Fingers set a vacuum pump's air valve with this part, which has to stay where it is left while the pump shakes. It grips the knurled end of a 6 mm brass stem for good; heights count from the pump's top face, and the knurl runs from 17 to 21.5 mm. The stem turns in a steel neck 12 mm wide that ends at 16 mm and carries a 9×2 mm O-ring in a groove with a 9 mm floor, centred at 13 mm, meant to rub on this part. A collar 21 mm wide below reaches 8 mm, and shut is the lowest position. There is oil about, and 3,000 a year are needed.

The knob is injection moulded in PA6-GF30 straight over the knurl, which saves a set screw and cannot work loose. Its skirt starts at 9 mm, 1 mm above the collar when shut.

Inside, a ring wall 2 mm thick surrounds the neck. Its bore narrows from 12.4 mm to about 12.3 at the O-ring, which leaves 1.66 mm for a 2 mm cord: 17% of squeeze, enough friction to hold the setting and little enough to turn by hand. But the O-ring is 13 mm over its outside, and a plain bore would meet it with a sharp mouth 0.6 mm narrower, which can nick it as the knob is screwed on. So the mouth has a lead-in of 20°, 13.4 mm wide and 1.4 mm deep, which leaves 1.5 mm of wall at the edge; the O-ring sits 4 mm up when shut and 3.25 a turn open, clear of it.

A solid knob would sink and warp, so two rings of air are cored from below, one on each side of that wall. The outer wall comes to about 2.5 mm, 1.5 under the flutes, the roof to 2.5 in the middle and 2 near its edge, and the boss round the stem to 1.5. All of it draws one way. The outside is 28 mm wide and 15 mm high, with eight flutes 1 mm deep for grip.

CAD program (OpenSCAD, mm):

```openscad
// Ballast knob. Moulded over the stem's diamond knurl.
// z = 0 is the knob's lower edge, 9 mm above the pump's top face when shut; the stem is drawn from that face.

$fn = 96;
eps = 0.01;

NECK_D = 12;
NECK_TOP = 16;
STEM_THREAD = [6, 0.75];
STEM_WAIST = 4;
STEM_RELIEF = 4.8;
STEM_TOP = 21.5;
NEEDLE_SEAT_Z = -1;
SEAT_D = 3;
STEM_TAP_Z = 6;
KNOB_D = 28;
KNOB_H = 15;
KNOB_Z = 9;
KNOB_WALL = 2.5;
KNOB_FLUTES = 8;
KNOB_LEAD = [13.4, 1.4];  // mouth and depth of the lead-in, wider than the O-ring's 13

// A body of revolution about z from [radius, z] corners.
module turned(points) {
    rotate_extrude() polygon(points);
}

// A drafted cylinder with a domed top and a rounded shoulder.
module dome(r, h, rise, draft = 1, shoulder = 1) {
    top = r - h * tan(draft);
    crown = (top * top + rise * rise) / (2 * rise);
    sweep = asin(top / crown);
    steps = 12;
    skirt = 3 * shoulder;  // keeps the rounding off the bottom edge
    foot = r + skirt * tan(draft);

    rotate_extrude()
        intersection() {
            offset(r = shoulder) offset(delta = -shoulder)
                polygon([
                    [-foot, -skirt],
                    [foot, -skirt],
                    for (i = [steps : -1 : -steps])
                        let (a = sweep * i / steps)
                        [crown * sin(a), h + rise - crown * (1 - cos(a))]
                ]);
            square([r + 1, h + rise + 1]);
        }
}

// A 60 degree needle, a waist, the thread and the knurled end.
module ballast_stem() {
    r = STEM_THREAD[0] / 2;
    waist = STEM_WAIST / 2;
    relief = STEM_RELIEF / 2;
    slope = 1 / tan(30);
    tip = NEEDLE_SEAT_Z - 0.5 * slope;
    start = STEM_TAP_Z + 1.5;

    turned([
        [0, tip],
        [SEAT_D / 2 - 0.5, tip],
        [waist, NEEDLE_SEAT_Z + (waist - SEAT_D / 2) * slope],
        [waist, start],
        [r, start + 1],
        [r, NECK_TOP - 1.5],
        [relief, NECK_TOP - 1.5],
        [relief, NECK_TOP + 1],
        [r, NECK_TOP + 1],
        [r, STEM_TOP - 0.4],
        [r - 0.4, STEM_TOP],
        [0, STEM_TOP]
    ]);
}

// Two rings of air round the stem's boss. The wall between them rubs on the O-ring of the valve's neck.
module knob_room() {
    top = STEM_TOP - KNOB_Z;
    outer = KNOB_D / 2 - KNOB_WALL;
    hub = NECK_D / 2 + 0.2;
    hole = STEM_THREAD[0] / 2;
    low = NECK_TOP + 1.5 - KNOB_Z;

    turned([
        [hub + 2, -eps], [outer, -eps], [outer, 0],
        [outer - 0.2, top], [hub + 2.2, top], [hub + 2, 0]
    ]);
    turned([
        [0, -eps], [KNOB_LEAD[0] / 2, -eps], [KNOB_LEAD[0] / 2, 0],
        [hub - 0.12 * KNOB_LEAD[1] / top, KNOB_LEAD[1]], [hub - 0.12, top],
        [hole + 1.6, top], [hole + 1.5, low], [0, low]
    ]);
}

module knob_insert() {
    translate([0, 0, -KNOB_Z]) ballast_stem();
}

module flutes() {
    for (i = [0 : KNOB_FLUTES - 1])
        rotate([0, 0, i * 360 / KNOB_FLUTES])
            translate([KNOB_D / 2 + 2, 0, -eps])
                cylinder(r1 = 3 - eps * tan(1), r2 = 3 + (KNOB_H + eps) * tan(1), h = KNOB_H + 2 * eps);
}

module knob() {
    difference() {
        dome(KNOB_D / 2, KNOB_H - 0.8, 0.8);
        flutes();
        knob_room();
        knob_insert();
    }
}

knob();
```
